This gear takes the motor's motion into the second stage of a servo's reduction. It turns on a fixed 1.13 mm pin, between a plastic pad at height 0 and the next gear on the pin, whose underside is at 3.7 mm.

A motor pinion with 10 teeth of module 0.18, shifted +0.5, drives it from 5.49 mm away, with teeth from -0.5 to 1.5 mm. It drives a 47-tooth wheel of module 0.2, shifted -0.5, on an axis 5.9 mm away, which lies from 1.8 to 3.2 mm. The pressure angle is 20 degrees. It runs at up to 6,300 rpm and passes on 4.6 mN m at stall. Volume is 300,000 a year, from a shop that moulds metal powder and whose die press needs walls of 1.5 mm.

The two centre distances settle the teeth: 51 of module 0.18 on the wheel, and 12 of module 0.2 on the pinion. The wheel is shifted in by 0.5 and the pinion out by 0.5, which matches their partners and keeps twelve teeth from being undercut.

Wheel and pinion are one piece, so no joint carries the torque. The wall between bore and pinion root is 0.48 mm, too thin for the die press, so the steel powder is injection moulded. Only the bore is sized after sintering, to 1.15 mm for 0.02 mm of play.

Loads are small, about 1 N at the wheel, so its face is only 1.0 mm. The gear is 3.55 mm high, which leaves 0.1 mm below and 0.05 mm above. A 2.0 mm round land stands 0.1 mm above the pinion, so the next gear runs on a smooth ring instead of tooth ends.

CAD program (CadQuery, mm):

```python
"""First gear. z = 0 is the wheel's underside, 0.1 above the pad; FIRST_Z and THIRD_Z are heights above the servo's underside."""

from math import acos, cos, degrees, pi, radians, sin, tan
import cadquery as cq


class Teeth:
    def __init__(self, count, module, shift, addendum=1.0):
        self.count = count
        self.module = module
        self.shift = shift
        self.addendum = addendum

    @property
    def pitch_r(self):
        return self.count * self.module / 2


PRESSURE_ANGLE = 20
DEDENDUM, ROOT_ROUND, THINNING = 1.25, 0.5, 0.06  # in modules; with the bearings' play, thinning leaves 1.6 degrees of backlash at the horn
PINION_ADDENDUM = 0.9  # shortened, which leaves a land on the tips
FIRST_WHEEL = Teeth(51, 0.18, -0.5)
FIRST_PINION = Teeth(12, 0.2, 0.5, PINION_ADDENDUM)
FIRST_Z = 17.7
THIRD_Z = 21.3
FIRST_FACE = 1.0
END_FLOAT = 0.05  # between steel faces that run on each other
LAND_D, LAND_H, BORE_CHAMFER = 2.0, 0.1, 0.1  # a thrust land on each pinion
PIN_BORE = 1.15


def polar(r, angle):
    return r * cos(radians(angle)), r * sin(radians(angle))


def level(z):
    return cq.Workplane("XY", origin=(0, 0, z))


def gear_outline(teeth, z=0):
    """Involute teeth with round roots, one of them on +x."""
    alpha, m = radians(PRESSURE_ANGLE), teeth.module
    base_r = teeth.pitch_r * cos(alpha)
    tip_r = teeth.pitch_r + m * (teeth.addendum + teeth.shift)
    root_r = teeth.pitch_r - m * (DEDENDUM - teeth.shift)
    thickness = m * (pi / 2 + 2 * teeth.shift * tan(alpha) - THINNING)
    foot_r = max(base_r, root_r + m * ROOT_ROUND)

    def half_angle(r):
        roll = acos(base_r / r)
        return degrees(thickness / (2 * teeth.pitch_r) + tan(alpha) - alpha - tan(roll) + roll)

    mid_r = foot_r + 0.45 * (tip_r - foot_r)
    foot, mid, tip = half_angle(foot_r), half_angle(mid_r), half_angle(tip_r)
    step = 360 / teeth.count
    outline = level(z).moveTo(*polar(foot_r, -foot))
    for at in (step * i for i in range(teeth.count)):
        outline = (
            outline.threePointArc(polar(mid_r, at - mid), polar(tip_r, at - tip))
            .threePointArc(polar(tip_r, at), polar(tip_r, at + tip))
            .threePointArc(polar(mid_r, at + mid), polar(foot_r, at + foot))
            .threePointArc(polar(root_r, at + step / 2), polar(foot_r, at + step - foot))
        )
    return outline.close()


def compound_gear(wheel, face, pinion, height):
    """A wheel on z = 0 with its pinion above it, before the bore."""
    return (
        gear_outline(wheel)
        .extrude(face)
        .union(gear_outline(pinion, face).extrude(height - LAND_H - face))
        .union(level(0).circle(LAND_D / 2).extrude(height))
    )


def chamfered_bore(d, length):
    """A bore from z = 0 up, with its lead-in there."""
    return (
        cq.Workplane("XZ")
        .polyline([(0, 0), (d / 2 + BORE_CHAMFER, 0), (d / 2, BORE_CHAMFER), (d / 2, length), (0, length)])
        .close()
        .revolve(360, (0, 0), (0, 1))
    )


bore = PIN_BORE

height = THIRD_Z - END_FLOAT - FIRST_Z
gear = compound_gear(FIRST_WHEEL, FIRST_FACE, FIRST_PINION, height)

result = gear.cut(chamfered_bore(bore, height))
```
